Each end of a small air cylinder is closed by a plug that must come out again for service. Measured inward from the inner side of the retaining ring's groove, its seat is 12.0 mm in diameter and ends at a shoulder 2.3 mm in, where the bore narrows to 11.2 mm; the piston comes as close as 3.7 mm. Air at 7 bar enters from the side through a 1.6 mm hole centred 2.6 mm in, and must reach the whole piston face. The retaining ring is 0.4 mm thick with a 10.7 mm opening, its groove is 0.5 mm wide, and the cylinder's end face lies 1.05 mm outward, which nothing may pass. A 10 x 1 mm O-ring seals the seat. The pressure pushes outward with 79 N. Plan for 4,000 a year.

A round part with two grooves is turned from bar. 6061-T6 is ample for 79 N, and anodising protects it.

The rim is 2.3 mm thick and fills the seat's length between shoulder and ring. Its groove, 10.4 mm in diameter and 1.3 mm wide, leaves 0.8 mm for the 1 mm cord: 20% squeeze.

A short plug tends to tilt and jam when it is drawn. The rim is therefore 11.84 mm across with bevelled edges, so its longest diagonal is 11.99 mm and it can't wedge in 12.0.

Inside, a nose 7.5 mm across fills dead volume but stops 0.4 mm short of the piston. Air flows round it and over the whole piston face.

Outside, a 9.6 mm boss passes through the ring and ends 0.2 mm below the end face while the rim rests on its shoulder. Pliers hook behind it, in a neck 0.5 mm wide and 8.6 mm across. But air pushes the plug out by the ring's 0.1 mm of play in its groove. The boss is therefore only 0.85 mm long, which then leaves 0.1 mm for tolerances; at 0.95 mm it would be flush, with nothing left.

CAD program (build123d, mm):

```python
"""Cap. Along z, the face that bears on the ring on z = 0; its nose fills the dead room behind the piston."""

from build123d import *

STROKE = 3.2  # the piston's travel
JAW_X = 13.0
PISTON_OUT = 10.5
SEAT_D, SEAT_X = 12.0, 28.1
CAP_RIM, CAP_PLAY, CAP_BREAK, CAP_CHAMFER = 2.3, 0.16, 0.15, 0.25  # the rim's diagonal is less than its seat, so it can't wedge
CAP_NOSE_D, CAP_GAP = 7.5, 0.4  # before the piston at its outermost, so that air reaches its whole face
CAP_BOSS_D, CAP_BOSS_H = 9.6, 0.85  # still 0.1 below the end face when air has pushed the cap out by the ring's play
CAP_NECK_D, CAP_NECK_W = 8.6, 0.5  # pliers hook behind the boss to draw the cap
CAP_GROOVE_D = 10.4
CAP_GROOVE_W = 1.3
RING_X = SEAT_X + CAP_RIM
CAP_H = RING_X - CAP_GAP - (JAW_X + STROKE + PISTON_OUT)

r, land = (SEAT_D - CAP_PLAY) / 2, (CAP_RIM - CAP_GROOVE_W) / 2
with BuildPart() as cap:
    with BuildSketch(Plane.XZ):
        Polygon((0, -CAP_BOSS_H), (CAP_BOSS_D / 2, -CAP_BOSS_H), (CAP_BOSS_D / 2, -CAP_NECK_W), (CAP_NECK_D / 2, -CAP_NECK_W), (CAP_NECK_D / 2, 0),
                (r - CAP_CHAMFER, 0), (r, CAP_CHAMFER), (r, land), (CAP_GROOVE_D / 2, land), (CAP_GROOVE_D / 2, CAP_RIM - land), (r, CAP_RIM - land),
                (r, CAP_RIM - CAP_BREAK), (r - CAP_BREAK, CAP_RIM),
                (CAP_NOSE_D / 2, CAP_RIM), (CAP_NOSE_D / 2, CAP_H - CAP_BREAK), (CAP_NOSE_D / 2 - CAP_BREAK, CAP_H), (0, CAP_H), align=None)
    revolve(axis=Axis.Z)

result = cap.part
```
